The battery of a small ducted quadcopter rides on this deck, above the electronics. Measure from the centre of the board stack, X toward the tail, in mm.

It rests on three 4 mm posts with M2 threads at (-44.6, ±10.7) and (38.5, 0). The four ducts end level with its underside, so stay outside circles of 30 mm radius about (-26.9, ±41.8) and (34.4, ±34.7) to leave the air free. A camera tilts just behind the front posts and looks out between them.

The battery weighs up to 50 g and lies on two strips, 35 x 3.5 mm, centred at (-4.5, ±7.1) and converging by 2° each toward the tail. A 12 mm strap, 1 mm thick, goes round battery and deck. A hard landing is 10 g, so 5 N. The boards and strap leave 3 mm free below. Mass counts, and the shop has no carbon sheet. We build 2,000 a year.

With 5 N over an 83 mm span, a thin flat sheet will do: 1.5 mm phenolic laminate, drilled and routed. The narrow tail is the weakest place. The rear post takes 2.4 N, 24 mm from where the tail starts, so the stress is 2.4 × 24 / (8 × 1.5² / 6) ≈ 19 MPa. The plate sags about 2 mm, within the 3 mm below.

The outline follows the ducts' circles and stays at least 0.5 mm outside them. It is forked at the nose for the camera and leaves about 2 mm of sheet round each post hole.

The strap slots lie just outboard of the strips, about 16 mm long and 1.6 to 2.4 mm wide. The rim beyond them is only 0.9 to 1 mm, so a wide battery that pulls the strap outward may chip it. Two windows and six slanted slots take out mass between the loaded strips of sheet.

The model, in CadQuery:

```python
"""Top plate."""

import cadquery as cq

PLATE_HOLE_D = 2.2
FRONT_POST, REAR_POST = (-44.6, 10.7), (38.5, 0)
POSTS = [(FRONT_POST[0], side * FRONT_POST[1]) for side in (1, -1)] + [REAR_POST]
NOSE_FORK = [(-37, 0, 2), (-38.6, 5.2, 1), (-47.7, 8.2, 1), (-47.7, 12.3, 1), (-42, 15.3, 1.5)]
TOP_PLATE_T = 1.5
TOP_SIDE = [(-33, 10.2, 2), (-17.6, 10.2, 2), (-14.8, 13.4, 2), (12.1, 10.7, 1.5), (14.6, 4, 2), (39.7, 2.9, 1.5), (41.6, 1.1, 1.5)]
FRONT_WINDOW = [(-14.1, 1.3, 1), (-11.8, 4.3, 1), (-3.9, 3.7, 0.5), (-6.1, 0, 0.5)]
REAR_WINDOW = [(-3.5, 0, 0.5), (-1, 3.5, 0.5), (6.3, 3, 0.5), (7.8, 0, 0.5)]
STRAP_SLOT = [(-10.4, 9.5, 0.5), (6.2, 8.8, 0.5), (7.2, 10.3, 0.5), (-8.8, 11.8, 0.5)]
VENT_AT, VENT_PITCH, VENT_COUNT = (-25.9, 5.3), 4.1, 3
VENT_L, VENT_W, VENT_ANGLE = 5, 1.5, -54


def both_sides(half):
    """The corners of an outline that is symmetric about X."""
    return half + [(x, -y, r) for x, y, r in reversed(half) if y]


def outline(corners):
    """A polygon whose corners are rounded, each with its own radius."""
    points = [cq.Vector(x, y, 0) for x, y, _ in corners]
    sketch = cq.Sketch().face(cq.Wire.makePolygon(points, close=True))
    for x, y, radius in corners:
        if radius:
            corner = cq.selectors.NearestToPointSelector((x, y, 0))
            sketch = sketch.vertices(corner).fillet(radius).reset()
    return sketch


body = outline(both_sides(NOSE_FORK + TOP_SIDE))
windows = [outline(both_sides(half)) for half in (FRONT_WINDOW, REAR_WINDOW)]
strap_slot = outline(STRAP_SLOT)

plate = cq.Workplane("XY").placeSketch(body).extrude(TOP_PLATE_T)
for window in windows:
    plate = plate.cut(cq.Workplane("XY").placeSketch(window).extrude(TOP_PLATE_T))

# strap slot and vents, on both sides
vents = (
    cq.Workplane("XY")
    .center(*VENT_AT)
    .rarray(VENT_PITCH, 1, VENT_COUNT, 1)
    .slot2D(VENT_L, VENT_W, VENT_ANGLE)
    .extrude(TOP_PLATE_T)
)
slots = cq.Workplane("XY").placeSketch(strap_slot).extrude(TOP_PLATE_T).union(vents)
plate = plate.cut(slots).cut(slots.mirror("XZ"))

posts = cq.Workplane("XY").pushPoints(POSTS).circle(PLATE_HOLE_D / 2).extrude(TOP_PLATE_T)
result = plate.cut(posts)
```
